Each pole of a 1200 A breaker divides its current among three parallel contact arms. Please design the outer two, which are alike. Each carries 400 A and must find its own seat on the fixed contact.

Datum is the pivot, contacts shut, x toward the load end, z toward the operator. The arms stand at 8.3 mm pitch on a 6 mm pin fixed in the middle one. A contact tip of 20 x 7.8 x 3 mm sits under the nose, centred at x -58.5, with its face at z -15.55. It needs 26 N. A spring 6.5 mm across supplies this by pushing the heel toward the line end at x 12, z 13.5. A flexible braid joins the underside at z -7.5, from x 8 onward, and should bend little.

The crossbar that carries the arms turns 29.7° about x 13.5, z 6.75 to open. The arm then tips 2.1° on its pin until its tail rests against the crossbar, whose underside there lies at z -0.75 with the contacts shut. Yearly need: 24,000.

Copper (ETP) carries the 400 A, and a flat profile can be blanked from strip. At 7.94 mm thick it leaves 0.36 mm to the next arm, so each moves alone.

The narrowest section that carries the full current is at the pivot, where 15.75 mm of height less the hole leaves 9.45 × 7.94 = 75 mm², or 5.3 A/mm². The hole is 6.3 mm, a loose fit, so that this arm can settle on its contact independently of the middle one. Being narrower than the copper is thick, it is drilled and not punched.

The heel rises 16.75 mm above the pivot to face the spring. The spring works at 13.5 mm and the tip at 58.5 mm, so it must push with 26 × 58.5 / 13.5 = 113 N. A flat under the nose, 12.55 mm below the pivot, takes the tip.

The tail runs 18.9 mm past the pivot. Its lower end then stands at the same height open as shut, which spares the braid.

CAD program (build123d, mm):

```python
"""Main side contact arm. Drawn pressed on the fixed contact. Open, its tail lies against the crossbar.
It turns freely on the pin that is pressed into the middle arm."""

from math import acos, atan2, cos, degrees, dist, radians, sin
from types import SimpleNamespace as Sizes
from build123d import *

INCH = 25.4
MODULE = 1.375 * INCH
SIDES = (-1, 1)
DECK_T = 9.53
LINER_T = 0.25
CROSSBAR = (4, 0)
LINK_PIVOT = (0, 32)
TRIP_BAR = (25, 18)
ARM_PIVOT = (-5, -4.5)
UPPER_LINK = 16
LOWER_LINK = 12
JOURNAL = 5.5
BRIDGE = 35
HEEL, ARM_BELLY, ARM_BACK, CONTACT_SPRING_Z = 3, -9.5, 1, 4.5
LEVER_T = 3.5
LINK_SWING = 20
KNEE_KINK = 6
SPRING_TILT = 9.5
RECOCKED = 16
THROW = 16.5
CAM_W = 2.6
PLAY = 0.1
FACE_D = 267  # the breakers' faces stand just proud of their covers
LUG_TIER = 31.75


def polar(origin, length, angle):
    """The point at this distance from origin, leaning from upright toward the load end."""
    return origin[0] + length * sin(radians(angle)), origin[1] + length * cos(radians(angle))


def lean(origin, point):
    return degrees(atan2(point[0] - origin[0], point[1] - origin[1]))


def swung(point, origin, angle):
    return polar(origin, dist(origin, point), lean(origin, point) + angle)


def meet(a, reach_a, b, reach_b):
    """Where links from a and b meet, on the line side of the way from a to b."""
    span = dist(a, b)
    return polar(a, reach_a, lean(a, b) - degrees(acos((reach_a**2 + span**2 - reach_b**2) / (2 * reach_a * span))))


KNEE_ON = polar(LINK_PIVOT, -UPPER_LINK, LINK_SWING)
KNEE_OFF = polar(LINK_PIVOT, -UPPER_LINK, -LINK_SWING)
DRIVE_ON = polar(KNEE_ON, -LOWER_LINK, LINK_SWING + KNEE_KINK)
DRIVE_OFF = meet(CROSSBAR, dist(CROSSBAR, DRIVE_ON), KNEE_OFF, LOWER_LINK)
OPENING = int(100 * (lean(CROSSBAR, DRIVE_OFF) - lean(CROSSBAR, DRIVE_ON))) / 100


class Frame(Sizes):
    """One size of three-pole breaker: X from line to load end with 0 at the handle, Z from its back."""

    def __init__(self, **sizes):
        super().__init__(**sizes)
        self.poles = (self.pitch, 0, -self.pitch)
        self.walls = [s * self.pitch / 2 for s in SIDES]
        self.parting = self.axis + TRIP_BAR[1] * self.k
        self.strap_top, self.load_top = self.floor + self.strap_t, self.floor + self.load_t
        self.lever_top = self.parting + (LEVER_T * self.k if self.sensor else 0)
        self.reset = RECOCKED if self.sensor else THROW
        self.inside = self.pitch + self.chamber
        self.cams = [s * (self.cheek + self.sheet + 0.2 + CAM_W * self.k / 2) for s in SIDES]
        self.trip_seat = ((TRIP_BAR[0] + self.trip_arm) * self.k, 1.9 * self.k - self.inside)
        self.back = FACE_D - self.depth
        self.deck = self.back - LINER_T - DECK_T
        self.spring_reach = BRIDGE - (self.main_spring[0] / 2 * sin(radians(SPRING_TILT)) + PLAY) / self.k

    def point(self, p, y=0):
        return p[0] * self.k, y, self.axis + p[1] * self.k

    def scaled(self, origin, *points):
        return [((x - origin[0]) * self.k, (z - origin[1]) * self.k) for x, z in points]


MEDIUM = Frame(
    name="Medium", amps=400, k=1.25, pitch=46, width=139, depth=109, ends=(-126, 131), cavity=(-82, 90.5), chamber=20, pocket=16.5,
    wall=3.5, floor=10, axis=35, shield=45, handle_w=35, bosses=[(-72, 23), (97, 23)], boss=9.6, case_screw=(4.8, 25), screw_seat=12,
    mount=118, mount_screw=(5, 80), sheet=1.9, yoke_t=2.66, link=2.66, pin=4, cheek=14.2, housing=10, frame_screw=(4, 8),
    pins=dict(frame=32, yoke=36, knee=28, link=6, arm=20), trunnion=7.5, anchor=-7, peg=6, wipe=2.8,
    main_spring=(10.2, 2), spring_y=8.75, contact_spring=(10, 1.8, 16), trip_spring=(4, 0.4, 11), trip_arm=7.5,
    terminal=-107, bolt=8, bolt_length=25, block=(25.4, 25.4), strap_t=6.35, load_t=6.35, line_w=25.4, load_w=25.4, shunt=(24, 6, 2), loop=(31, 35), weld=43.5,
    contact=-50, tip=(13, 7.8, 2.5), arm_t=7.94, fingers=(0,), lug_x=111, lug=(LUG_TIER, 30, 50.8), bore=22, wire_screw=20, lug_bolt=(6, 20),
    chute=17, chute_end=-47, chute_top=64.5, plate_t=1.9, plate_z=20, plate_pitch=4, notch=-61,
    sensor=Sizes(x=69, bar=25.4, stack=20, limb=6, window=19, coil=10, leads=(110, 90, 90)), partition=(45.2, 47.7),
    levers=[(64, 0), (52.5, -28)], bail=29.2, kick=25, button_d=7, board_rests=[(64, 12.5), (84, -11)])
LARGE = Frame(
    name="Large", amps=800, k=1.5, pitch=2 * MODULE, width=209, depth=140, ends=(-205, 201), cavity=(-124, 123), chamber=30, pocket=28.5,
    wall=5, floor=13, axis=51, shield=46, handle_w=52, bosses=[(-76, 35), (47, 45), (140, 35)], boss=12.5, case_screw=(4.8, 25), screw_seat=12,
    mount=186, mount_screw=(6, 100), sheet=2.66, yoke_t=3.04, link=3.04, pin=6, cheek=20.5, housing=17.5, frame_screw=(5, 10),
    pins=dict(frame=45, yoke=55, knee=40, link=8, arm=35), trunnion=10, anchor=-10, peg=10.5, wipe=2.1,
    main_spring=(15.3, 2.8), spring_y=12.4, contact_spring=(16, 3, 21), trip_spring=(5, 0.5, 14), trip_arm=10,
    terminal=-178, bolt=12, bolt_length=35, block=(38.1, 44.45), strap_t=12.7, load_t=12.7, line_w=44.45, load_w=44.45, shunt=(34, 10, 2), loop=(46, 51), weld=57,
    contact=-66, tip=(20, 24, 3), arm_t=25, fingers=(0,), lug_x=148, lug=(2 * LUG_TIER, 54, 88), bore=22, wire_screw=20, lug_bolt=(10, 35),
    chute=26.5, chute_end=-58, chute_top=106, plate_t=2.66, plate_z=30.5, plate_pitch=5.5, notch=-84,
    sensor=Sizes(x=92, bar=44.45, stack=26, limb=7.5, window=32, coil=16, leads=(140, 110, 105)), partition=(57.8, 61.2),
    levers=[(78, 0), (66, -32), (78, -58)], bail=26.6, kick=35, button_d=7, board_rests=[(83, 14.5), (114, -18)])
MAIN = Frame(**vars(LARGE) | dict(amps=1200, fingers=(-8.3, 0, 8.3), contact_spring=(6.5, 1.3, 13)))
FINGER_T = MEDIUM.arm_t
FINGER_PLAY = 0.3
CUT = Mode.SUBTRACT


def outline(points, radius=0, sharp=()):
    """A polygon whose corners are rounded, but for those in sharp."""
    area = sum(a[0] * b[1] - b[0] * a[1] for a, b in zip(points, [*points[1:], points[0]]))
    with BuildSketch() as sketch:
        Polygon(*(points if area > 0 else points[::-1]), align=None)
        if radius:
            fillet(corners(sketch, sharp), radius)
    return sketch.sketch


def corners(sketch, but=()):
    """The vertices at which a sketch's edges meet at an angle."""
    ends = [(edge @ end, edge % end) for edge in sketch.edges() for end in (0, 1)]
    found = []
    for vertex in sketch.vertices():
        a, b = (way for point, way in ends if (point - Vector(vertex)).length < 0.001)
        if a.cross(b).length > 0.01 and all(dist((vertex.X, vertex.Y), point) > 0.001 for point in but):
            found.append(vertex)
    return found


def cross_holes(points, diameter, length):
    """Holes along Y through (x, z)."""
    with Locations(*((x, 0, z) for x, z in points)):
        Cylinder(diameter / 2, length, rotation=(90, 0, 0), mode=CUT)


ARM_R = 1


def arm_side(f, radius):
    """The corners of an arm, from its nose along the underside, up the heel and along the back.
    The tail ends where its edge, of this radius, is as low open as shut, so that the shunt hardly bends."""
    k, under, r = f.k, (f.strap_top + 2 * f.tip[2] - f.axis) / f.k, radius / f.k
    nose, toe = (f.contact - f.tip[0] / 2 - ARM_R) / k, (f.contact + f.tip[0] / 2 + 2) / k
    near, far = (swung(swung((x - r, ARM_BELLY + r), ARM_PIVOT, -f.wipe), CROSSBAR, OPENING)[1] - r for x in (0, 1))
    tail, crest = (near - ARM_BELLY) / (near - far), CONTACT_SPRING_Z + f.contact_spring[0] / 2 / k
    stop = swung((tail - r, 0.5 - JOURNAL), ARM_PIVOT, f.wipe)[1]
    return f.scaled(ARM_PIVOT, (nose, under), (toe, under), (-16, ARM_BELLY), (tail, ARM_BELLY), (tail, stop), (HEEL, stop),
                    (HEEL, crest), (HEEL - 3, crest), (-5, ARM_BACK), (-18, ARM_BACK), (nose, under + 9))


f = MAIN
fit = FINGER_PLAY

with BuildPart() as arm:
    extrude(Plane.XZ * outline(arm_side(f, ARM_R), ARM_R), (FINGER_T if f is MAIN else f.arm_t) / 2, both=True)
    cross_holes([(0, 0)], f.pin + fit, f.arm_t)

result = arm.part
```
